Dust and oil mist must stay out of a motor's encoder, which sits under a sheet-metal cover on a cast bracket; this seal goes between them, 10,000 a year. From the bracket's rear face and the axis: the rim has a 71 mm bore and an 83 mm outside, cut to 80 mm over the flats, with four ears of 4.8 mm radius on an 88 mm circle, 35 degrees from the horizontal, each with a 5 mm stop on which the cover's flange lands at 1.6 mm; four 7.5 mm counterbores for bolt heads, on a 70 mm circle at 45 degrees, cut into the rim's face out to 38.75 mm from the axis; the cover is 74 mm inside, with a 2.5 mm bend into its flange. Above 31.3 mm over the axis a shelf of the bracket, hollowed to a 39 mm radius, leaves the cover no flat flange, only its bend out to a 38.6 mm radius, and there a wire slot 11.3 mm wide, centred 4 mm left as seen from the motor's shaft end, is open to the cover's rim and filled by another rubber part from 4.5 mm rearward.

A flat cut gasket would fail under the shelf, where there is no flange to press on it. I mould the seal in nitrile rubber, which stands oil, in a mould that parts at the flat face.

The flat part is 2 mm thick. The stops hold the cover at 1.6 mm, so it is squeezed by 20% however hard the screws are driven. Its ears have 5.2 mm holes that fit round the stops. Beside the bolts' counterbores at least 2.4 mm of squeezed rubber is left on the rim's face.

Inside the cover a collar rises 4.8 mm and follows the 2.5 mm bend. It presses on the bore by 0.15 mm and carries the seal on under the shelf. A tab 11.6 mm wide fills the front of the wire slot with the same 0.15 mm a side, and its end presses 0.3 mm into the neighbouring rubber, so no gap is left where the two meet.

The part in CadQuery (millimetres):

```python
"""Cap gasket. Drawn free. Its ears lie round the bracket's stops. Its collar follows the bend of the cap's rim, so that a band 1.6 wide
is squeezed under the shelf too, where the cap has no flat flange; its tab butts on the rubber that fills the rest of the wire slot."""

import math
import cadquery as cq

FLATS = 80  # the bracket's rim, over the flats
BODY_D = 83
REAR_L = 27
EAR_CIRCLE = 88
EAR_ANGLES = (35, 145, 215, 325)
EAR_R = 4.8
EAR_BLEND = 3
EAR_STOP = (5, 1.6)  # the cap seats on these, which sets its gasket's squeeze at 20%
SHELF_R = 39
SHELF_LOW = 31.3
SLOT_Y = 31.5
RIM_BORE = 71
GASKET_T = 2  # free
GASKET_HOLE = EAR_STOP[0] + 0.2
GASKET_PLAY = 0.1
COLLAR_NIP = 0.15  # the gasket's collar in the cap's bore, and the rubber in its slot
CAP_D = 76
CAP_T = 1
CAP_ROOT_R = 1.5
CAP_INSET = 0.15
LIP_NIP = 0.3
GROMMET = (1.3, 7)  # the neighbouring rubber's wall round the wires; its reach is not used here
WINDOW = (-4, 9, 9)  # middle, width and length of the wires' way through the neighbouring rubber


def polar(radius, degrees):
    return radius * math.cos(math.radians(degrees)), radius * math.sin(math.radians(degrees))


def on_circle(diameter, angles):
    return [polar(diameter / 2, a) for a in angles]


def across(y):
    """The plane across the axis at y, as seen from the shaft: a positive extrusion runs forward."""
    return cq.Workplane("XZ", origin=(0, y, 0))


def eared_outline(y, length, inset=0):
    """The rear bracket's rim with its four ears, from y rearward."""
    radius, flats = BODY_D / 2 - inset, FLATS - 2 * inset
    outline = across(y).circle(radius).extrude(-length).intersect(across(y).rect(flats, flats).extrude(-length))
    ear = across(y).center(EAR_CIRCLE / 2 - EAR_R, 0).slot2D(2 * EAR_R + 2 * (EAR_R - inset), 2 * (EAR_R - inset)).extrude(-length)
    for angle in EAR_ANGLES:
        outline = outline.union(ear.rotate((0, 0, 0), (0, -1, 0), angle))

    def is_corner(edge):
        c = edge.Center()
        return abs(math.hypot(c.x, c.z) - radius) < 0.01 and max(abs(c.x), abs(c.z)) < FLATS / 2 - 1

    return outline.edges("|Y").filter(is_corner).fillet(EAR_BLEND + inset)


def strip(y, length, span, low, high):
    return across(y).center(sum(span) / 2, (low + high) / 2).rect(span[1] - span[0], high - low).extrude(-length)


def cap_rim(y, length, play, hole):
    """The cap's flange or its gasket in outline, cut back by play where it passes under the shelf."""
    return (
        eared_outline(y, length, CAP_INSET)
        .cut(strip(y, length, (-FLATS / 2, FLATS / 2), SHELF_LOW - play, FLATS))
        .union(across(y).circle(SHELF_R - play).extrude(-length))
        .cut(across(y).pushPoints(on_circle(EAR_CIRCLE, EAR_ANGLES)).circle(hole / 2).extrude(-length))
    )


bore, collar, high, reach = RIM_BORE / 2, CAP_D / 2 - CAP_T + COLLAR_NIP, SLOT_Y - REAR_L + LIP_NIP, EAR_CIRCLE / 2 + EAR_R + 1
half = WINDOW[1] / 2 + GROMMET[0]
bend = CAP_ROOT_R + CAP_T

gasket = (
    cq.Workplane("XY")
    .moveTo(bore, 0)
    .lineTo(reach, 0)
    .lineTo(reach, GASKET_T)
    .lineTo(collar + bend, GASKET_T)
    .tangentArcPoint((collar, GASKET_T + bend), relative=False)
    .lineTo(collar, high)
    .lineTo(bore, high)
    .close()
    .revolve(360, (0, 0, 0), (0, 1, 0))
)
tab = strip(0, high, (WINDOW[0] - half, WINDOW[0] + half), 0, FLATS / 2).cut(across(0).circle(bore + 0.5).extrude(-high))
gasket = gasket.union(tab).intersect(cap_rim(-1, high + 2, GASKET_PLAY, GASKET_HOLE))

result = gasket
```
